The rider on our flying toy has a body and helmet split down the middle. Design the right half, which lies at x below 0, with x to his left, y aft and z up from the toy's datum. 60,000 a year.

- Left half: meets it at x 0, with round holes of 1.58 mm that narrow to 1.28 mm, 1.4 mm deep, at y 30.2, z 40.8 and y 55.6, z 13.2.
- Seat: top at z 14.3, with a hole 4.7 mm wide and 5.7 mm long centred on x 0, y 55.6, shared by both halves. Under it the canopy, top at z 11.5, has a 5 × 6 mm hole on the same centre.
- Arm and leg: they butt on the plane 7.4 mm from the middle, at y 39.7, z 31.2 and y 56.5, z 20.5. Each has a tapered oblong key, 4.9 × 2.5 mm at that plane and 1 mm high, long side along y.
- A separate visor fits in the helmet's front.

He leans forward, head centred at y 30.2, z 40.8. Crashes land on the helmet, and every gram is lifted.

A solid figure would be heavy and would sink as it cooled, so this half is a hollow ABS injection moulding, opened at the split. The helmet wall is 1 mm. ABS also takes solvent cement, which suits joints this small.

Two dowels line the halves up. They are 1.5 mm at the root, taper to 1.2 mm and are 1.3 mm long, so they enter the other half's holes easily and do not bottom. One stands on a post inside the helmet, the other in the peg below the body.

That peg is 2.3 mm wide on this side and 5.6 mm long; with its partner it fills the seat's hole with 0.05 mm a side. At shoulder and hip the body swells to round flats of 7.4 and 8 mm, with oblong sockets that place each limb and set its angle. The helmet has brow bands, a crest and a side rib, and a window for the visor.

The helmet's post is 3.5 mm across. Solid, on a 1 mm wall, it would sink the helmet's side, so a 2.1 mm hole cores it from outside and leaves 0.7 mm round it. The hole stops 2.5 mm from the split, where the dowel stands. The left half's designer is asked for the same hole, so that the helmet's sides match; there it leaves 1.1 mm behind the dowel's hole.

The body's wall is 1.1 mm at front and back and 1.9 mm at the sides, which leaves 1 mm behind the limb sockets. Sides of 2.9 mm would weigh about 0.2 g more and be likelier to sink.

The model, in build123d:

```python
"""Rider right half."""

import functools
import math
from bisect import bisect
from itertools import accumulate
from build123d import *

WALL = 1
DRAFT = 1
SHUT_OFF = 3
TANK = [(18.8, [(7, 10), (6.6, 20), (6, 24.4), (3.5, 26.7)]), (25.7, [(7.6, 10), (7.3, 18.5), (6.4, 23.2), (3.5, 26.3)]),
        (28, [(13.4, 10), (11.2, 17.2), (6.6, 22.3), (3.5, 25.6)]), (40, [(13.6, 10), (9.6, 13.4), (5.8, 18.4), (3, 20.4)]),
        (48, [(10, 10), (8.2, 12.8), (6, 14), (3, 14.3)]), (61, [(7.8, 10), (7.2, 12.8), (5.8, 14), (3, 14.3)]),
        (68, [(6.8, 10), (6.4, 14.5), (5.4, 17), (3, 17.6)])]
TENON_Y, TENON_W, TENON_L = 55.6, 4.6, 5.6
PELVIS, SPINE_LEAN, PAD_X = (57.5, 19.8), 33, 7.4
TORSO = [(-5.4, -5.6, 5.4, -6.9, 6.9), (1.5, -5.9, 6.4, -7.2, 7.2), (8, -6, 5.2, -6.9, 6.9), (15, -6.4, 5.4, -7.2, 7.2), (21, -6.2, 5.4, -7.3, 7.3), (28, -5, 4.2, -7.1, 7.1)]  # along the spine, back, belly, sides
HEAD, HEAD_NOD, HELMET_R, CHIN_Z, CHIN_R = (30.2, 40.8), 16, 7.4, -10, 4.2
VISOR_TOP, VISOR_FOOT, VISOR_BACK = -2.9, -7.6, -1.4
HELMET_RIB_X = 3.7
HELMET_VENT = (-0.6, 0.9, 1.3)
SHOULDER, HIP, KEY_L, KEY_W = (39.7, 31.2), (56.5, 20.5), 5.2, 2.8  # an oblong key locates and clocks each limb
DOWELS, DOWEL_D, DOWEL_L = [(30.2, 40.8), (TENON_Y, 13.2)], 1.5, 1.3  # in helmet and tenon, between the halves
POST_CORE_D, POST_END = 2.1, 2.5  # the hole that cores the helmet's post, and the solid end it leaves at the split


def tan(degrees):
    return math.tan(math.radians(degrees))


def polar(r, degrees):
    return r * math.cos(math.radians(degrees)), r * math.sin(math.radians(degrees))


def rectangle(x, y, w, l):
    return [(x - w / 2, y - l / 2), (x + w / 2, y - l / 2), (x + w / 2, y + l / 2), (x - w / 2, y + l / 2)]


def inset(points, by):
    """The polygon with every side moved inward."""
    area = sum(a[0] * b[1] - a[1] * b[0] for a, b in zip(points, points[1:] + points[:1]))
    moved = []
    for before, here, after in zip(points[-1:] + points[:-1], points, points[1:] + points[:1]):
        u, v = (Vector(here) - Vector(before)).normalized(), (Vector(after) - Vector(here)).normalized()
        step = Vector(-u.Y - v.Y, u.X + v.X) * (math.copysign(1, area) * by / (1 + u.dot(v)))
        moved.append((here[0] + step.X, here[1] + step.Y))
    return moved


def outline(points, level, plane=Plane.XY, corner=0):
    wire = Wire.make_polygon([(u, v, level) for u, v in points])
    return plane * (Face(wire).fillet_2d(corner, wire.vertices()).outer_wire() if corner else wire)


def tapered(points, z0, z1, draft=DRAFT, corner=0, plane=Plane.XY):
    """A prism that has the outline at z0 and narrows toward z1 by the draft."""
    lean = abs(z1 - z0) * tan(draft)
    if not draft:
        return Solid.extrude(Face(outline(points, z0, plane, corner)), plane.z_dir * (z1 - z0))
    return Solid.make_loft([outline(points, z0, plane, corner), outline(inset(points, lean), z1, plane, corner)], ruled=True)


def across(points, half, draft=0):
    """A side outline (y, z), drawn out to both sides."""
    return tapered(points, -half, half, draft, plane=Plane.YZ)


def section(x, y0, y1, z0, z1, side):
    """The full oval across X at x, or only its upper half."""
    y, half, mid, edges, power = (y0 + y1) / 2, (y1 - y0) / 2, (z0 + z1) / 2, [], 2.2
    for high in (z1 - mid, z0 - mid):
        lean = min(tan(2) * abs(high), 0.6 * half)
        turns = [k * math.pi / 100 for k in range(101)]
        rise = [abs(math.sin(t)) ** (2 / power) if 0 < k < 100 else 0 for k, t in enumerate(turns)]
        fine = [Vector(x, y + (half - lean * r) * math.copysign(abs(math.cos(t)) ** (2 / power), math.cos(t)), mid + high * r) for t, r in zip(turns, rise)]
        run = [0, *accumulate((b - a).length for a, b in zip(fine, fine[1:]))]
        spots = [(bisect(run, s := run[-1] * k / 8) - 1, s) for k in range(1, 8)]
        points = [fine[0], *(fine[i] + (fine[i + 1] - fine[i]) * ((s - run[i]) / (run[i + 1] - run[i])) for i, s in spots), fine[-1]]
        ways = [Vector(0, -lean, way * high).normalized() * (run[-1] / 8) for way in (1, -1)]
        edges.append(Edge.make_spline(points, ways, parameters=list(range(9)), scale=False))
    return Wire([edges[0], Edge.make_line((x, y0, mid), (x, y1, mid))] if side else edges)


def domed(rows, start, end, count=22):
    """Rows (x, y0, y1, z0, z1) with both ends domed, at even steps on curves that never overshoot."""
    for way, depth in ((1, start), (-1, end)):
        (x, y0, y1, z0, z1), *rest = rows[::way]
        y, z = (y0 + y1) / 2, (z0 + z1) / 2
        dome = [(x + way * depth * (1 - math.sqrt(1 - f * f)), y + (y0 - y) * f, y + (y1 - y) * f, z + (z0 - z) * f, z + (z1 - z) * f) for f in (0.15, 0.3, 0.5, 0.7, 0.85, 0.95, 1)]
        rows = (dome + rest)[::way]
    steps = [math.hypot(b[0] - a[0], max(abs(v - u) for u, v in zip(a[1:], b[1:]))) for a, b in zip(rows, rows[1:])]
    rates = [[(v - u) / h for u, v in zip(a, b)] for a, b, h in zip(rows, rows[1:], steps)]
    slopes = [rates[0], *([2 * p * q / (p + q) if p * q > 0 else 0 for p, q in zip(a, b)] for a, b in zip(rates, rates[1:])), rates[-1]]
    out = []
    for i in range(count):
        s, k = i * sum(steps) / (count - 1), 0
        while k < len(steps) - 1 and s > steps[k]:
            s, k = s - steps[k], k + 1
        t, h = s / steps[k], steps[k]
        out.append([(1 + 2 * t) * (1 - t) ** 2 * a + t * (1 - t) ** 2 * h * p + t * t * (3 - 2 * t) * b + t * t * (t - 1) * h * q for a, b, p, q in zip(rows[k], rows[k + 1], slopes[k], slopes[k + 1])])
    return out


def sculpted(rows, start, end, at=Plane.XY, side=0):
    return Solid.make_loft([at * section(*row, side) for row in domed(rows, start, end)])


def mirrored(shape):
    with BuildPart() as part:
        add(shape)
        mirror(about=Plane.YZ, mode=Mode.REPLACE)
    return part.part


SPINE = Plane((0, *PELVIS), x_dir=(0, *polar(1, 180 - SPINE_LEAN)), z_dir=(1, 0, 0))
HEAD_AT = Pos(0, *HEAD) * Rot(HEAD_NOD, 0, 0)
SEAT_Z = TANK[4][1][-1][1]


def helmet_body(wall=0.0):
    r = HELMET_R - wall
    with BuildPart() as part:
        with BuildSketch(Plane.XZ):
            with BuildLine():
                RadiusArc((0, r), (r, 0), r)
                TangentArc((r, 0), (CHIN_R - 0.5 * wall, CHIN_Z + wall), tangent=(0, -1))
                Polyline((CHIN_R - 0.5 * wall, CHIN_Z + wall), (0, CHIN_Z + wall), (0, r))
            make_face()
        revolve(axis=Axis.Z)
    return part.part.solid().rotate(Axis.Z, 180)


def visor_window(gap=0.0):
    side = [(VISOR_BACK, VISOR_FOOT + 1), (VISOR_BACK, VISOR_TOP - 0.2), (-12, VISOR_TOP + 0.2), (-12, VISOR_FOOT - 0.8)]
    return across(inset(side, gap), 12)


def helmet_vent():
    y, width, length = HELMET_VENT
    return HEAD_AT * tapered(rectangle(y, HELMET_R + 0.5, length, 1.2), -0.1, width / 2, SHUT_OFF, plane=Plane.YZ)


def torso_body(wall=0.0):
    rows = [(x, y0 + wall, y1 - wall, z0 + 1.4 * wall, z1 - 1.4 * wall) for x, y0, y1, z0, z1 in TORSO]  # thicker at the sides, behind the limb sockets
    rows[0], rows[-1] = (rows[0][0] + wall, *rows[0][1:]), (rows[-1][0] - wall, *rows[-1][1:])
    return sculpted(rows, 5 - wall, 5.5 - wall, SPINE.offset(-0.4 * bool(wall)), side=1)


def pip(y, z, grow=0.0):
    """A shallow oblong key that locates a limb on the body and sets its angle."""
    return tapered(rectangle(y, z, KEY_L + 2 * grow, KEY_W + 2 * grow), PAD_X + 0.2, PAD_X - 1 - grow, 35, corner=0.4, plane=Plane.YZ)


def limb_root(at, d):
    """The body swells to a round flat for each limb."""
    return Solid.make_cone(d / 2, d / 2 + 0.7, 6, Plane((PAD_X, *at), z_dir=(-1, 0, 0)))


def dowel(at, way, grow=0.0):
    return Solid.make_cone(DOWEL_D / 2 + grow, DOWEL_D / 2 - 0.15 + grow, DOWEL_L + 3 * grow, Plane((0, *at), z_dir=(way, 0, 0)))


@functools.cache
def rider_half():
    """Half of the hollow body and helmet."""
    left = Solid.make_box(20, 80, 60, Plane((0, 0, 0)))
    brow = [Solid.make_torus(HELMET_R - 0.15, 0.5, Plane((0, 0, z), x_dir=(-1, 0, 0))) for z in (-1.1, VISOR_TOP + 0.7)]
    crest = Solid.revolve(Face(outline([(-1, 6.6), (1, 6.6), (0.7, HELMET_R + 0.3), (-0.7, HELMET_R + 0.3)], 0, Plane.XZ)), 105, Axis.X).rotate(Axis.X, -15)
    high = math.sqrt(HELMET_R ** 2 - HELMET_RIB_X ** 2)
    rib = Solid.revolve(Face(outline([(HELMET_RIB_X - 0.9, high - 0.2), (HELMET_RIB_X + 0.2, high - 0.7), (HELMET_RIB_X + 0.2, high + 0.3), (HELMET_RIB_X - 0.9, high + 0.35)], 0, Plane.XZ)), 85, Axis.X).rotate(Axis.X, 10)
    with BuildPart() as part:
        add(torso_body())
        add([limb_root(SHOULDER, 7.4), limb_root(HIP, 8)])
        add(HEAD_AT * helmet_body().fuse(*brow, crest, rib) & left)
        add(tapered(rectangle(TENON_Y, SEAT_Z - 0.5, TENON_L, 6.4), 0, TENON_W / 2, 0, plane=Plane.YZ))
        add([torso_body(WALL + 0.1), HEAD_AT * helmet_body(WALL)], mode=Mode.SUBTRACT)
        add(Solid.make_cone(DOWEL_D / 2 + 0.9, DOWEL_D / 2 + 1, HELMET_R - 0.7, Plane((0, *DOWELS[0]), z_dir=(1, 0, 0))))
        add([HEAD_AT * visor_window(), helmet_vent(), pip(*SHOULDER, 0.03), pip(*HIP, 0.03)], mode=Mode.SUBTRACT)
        add(Solid.make_cone(POST_CORE_D / 2 - 0.05, POST_CORE_D / 2, HELMET_R + 1 - POST_END, Plane((POST_END, *DOWELS[0]), z_dir=(1, 0, 0))), mode=Mode.SUBTRACT)  # cores the post from outside
    return part.part


@functools.cache
def make_rider_right_half():
    with BuildPart() as part:
        add(mirrored(rider_half()))
        add([dowel(at, 1) for at in DOWELS])
    return part.part


result = make_rider_right_half()
```
